A flat servo lead leaves a plastic case through its end wall, and we need the piece that guides and anchors it. The lead is three 1.2 mm wires side by side. The wall is 1.1 mm thick. Its notch is 4.8 mm wide and 2.7 mm high, open at the top, and the other half of the case closes it. The lead's axis lies 1.5 mm below that seam.

A customer may tug the lead with 20 N, or bend it sharply at the case. The tug must not reach the solder joints. The lead can be glued in place. Inside, a circuit board begins 2.5 mm from the wall's outer face; outside, the piece may stand out 4 mm at most. Dust should stay out. Quantity: 50,000 a year.

A soft piece can seal, grip and bend with the lead, so this is moulded TPE. A slide cores the slot, a plain oblong of 3.6 × 1.2 mm round the three wires.

The neck is 3.0 mm high in a 2.7 mm notch. Closing the case squeezes it by 0.3 mm on to the lead and shuts the gap. Its groove is 1.15 mm long, 0.05 more than the wall.

The squeeze alone can't be trusted with 20 N, so the lead must be glued in the slot over its full length of 5.05 mm, with a glue that stays flexible: a hard one would stiffen the nose. That gives some 43 mm² of glue, at about 0.5 MPa. The glue also fills the grooves between the wires, which would let dust in.

A tug then pulls the inner flange against the wall. I make it the larger one, 6.8 × 4.7 × 1.0 mm, centred on the neck. It overlaps by 1 mm at each side, and 20 N over some 17 mm² is about 1.2 MPa. It ends 2.15 mm from the outer face, clear of the board.

Outside, a thinner flange covers the notch, and a tapered nose 2.1 mm long spreads the bend. Together they stand out 2.9 mm.

The part in build123d (millimetres):

```python
"""Grommet. Strain relief. Origin: on the lead's axis, in the outer face of the wall; the nose points to -x."""

from build123d import *

WIDTH = 16.8
WALL = 1.1
EDGE_R = 0.2
LEAD_IN = 0.3
LOWER_SEAM_Z = 5.5
PLAY = 0.05
WIRE_D = 1.2
GROMMET_NECK, GROMMET_SQUEEZE = (4.8, 2.7), 0.3
GROMMET_FLANGE, FLANGE_THICK, FLANGE_R = (6.0, 3.5), 0.8, 0.8
INNER_FLANGE, INNER_FLANGE_THICK = (6.8, 4.7), 1.0
NOSE_ROOT, NOSE_TIP, NOSE_LENGTH, NOSE_R = (5.3, 2.9), (4.9, 2.5), 2.1, 0.8
NOSE_SEAM_WIDTH, NOSE_SEAM_PROUD = 0.3, 0.1
LEAD_Z = 4.0
DOWN = (Align.CENTER, Align.CENTER, Align.MAX)


def lead_slot_outline():
    with BuildSketch(Plane.YZ) as slot:
        SlotOverall(3 * WIRE_D, WIRE_D)
    return slot.sketch


groove, neck_top = WALL + PLAY, LOWER_SEAM_Z + GROMMET_SQUEEZE / 2 - LEAD_Z
neck_height = GROMMET_NECK[1] + GROMMET_SQUEEZE
with BuildPart() as grommet:
    with BuildSketch(Plane.YZ.offset(-FLANGE_THICK)):
        RectangleRounded(*NOSE_ROOT, NOSE_R)
    with BuildSketch(Plane.YZ.offset(-FLANGE_THICK - NOSE_LENGTH)):
        RectangleRounded(*NOSE_TIP, NOSE_R)
    loft()
    fillet(grommet.faces().sort_by(Axis.X)[0].edges(), EDGE_R)

    # The mould's seam runs along both sides of the nose
    with BuildSketch():
        side = [(-FLANGE_THICK, NOSE_ROOT[0] / 2 + NOSE_SEAM_PROUD), (LEAD_IN - FLANGE_THICK - NOSE_LENGTH, NOSE_TIP[0] / 2 + NOSE_SEAM_PROUD)]
        Polygon(*side, *[(x, -y) for x, y in reversed(side)], align=None)
    extrude(amount=NOSE_SEAM_WIDTH / 2, both=True)

    # Outer flange, and the larger inner one, centred on the neck, that takes a tug on the lead
    for face_x, middle, size, thick in ((-FLANGE_THICK, 0, GROMMET_FLANGE, FLANGE_THICK), (groove, neck_top - neck_height / 2, INNER_FLANGE, INNER_FLANGE_THICK)):
        with BuildPart() as flange:
            with BuildSketch(Plane.YZ.offset(face_x)), Locations((0, middle)):
                RectangleRounded(*size, FLANGE_R)
            extrude(amount=thick)
            fillet(flange.faces().sort_by(Axis.X)[0 if face_x < 0 else -1].edges(), EDGE_R)

    # The neck is higher than its notch: closing the case squeezes it on the lead
    with Locations((groove / 2, 0, neck_top)):
        Box(groove, GROMMET_NECK[0], neck_height, align=DOWN)
    extrude(lead_slot_outline(), WIDTH, both=True, mode=Mode.SUBTRACT)

result = grommet.part
```
